- Seals the suction fan of a robot vacuum to the air duct below it.
- The duct's flat top has a round hole of 30 mm. It is flat out to 64 mm diameter round that hole.
- The fan's flat underside lies parallel, 2.2 mm above, on the same axis. Its inlet is 28 mm and its body 62 mm across.
- The fan pulls up to 20 kPa. It is screwed to two posts of the duct, 70 mm apart, which hold it at that height.
- Filtered, dry air.
- Quantity: 30,000 a year.

Any leak here costs suction at the floor. The posts set the gap, so the seal only has to fill it, and soft foam does that without straining the fan.

The sheet is 3 mm thick and closes to 2.2, a squeeze of 27%. That takes up moulding errors in both faces yet presses only gently on the fan.

Its bore is 30 mm, the same as the duct's hole, so no foam hangs in the air stream. The outside is 46 mm, well within the fan's 62 mm body. The land of 8 mm is wide for its height: the room pushes inward with only 0.02 × 2.2 = 0.044 N on each millimetre of edge, and the glued face holds that easily.

A plain ring in one thickness is die cut from sheet.

The model, in OpenSCAD:

```openscad
// Fan seal.

$fn = 96;
eps = 0.01;

SEAL_T = 3;
width = 8;
thickness = SEAL_T;

module shape(grow) {
    circle(d = 30 + 2 * grow);
}

module seal() {
    difference() {
        linear_extrude(thickness)
            shape(width);
        translate([0, 0, -eps])
            linear_extrude(thickness + 2 * eps)
                shape(0);
    }
}

seal();
```
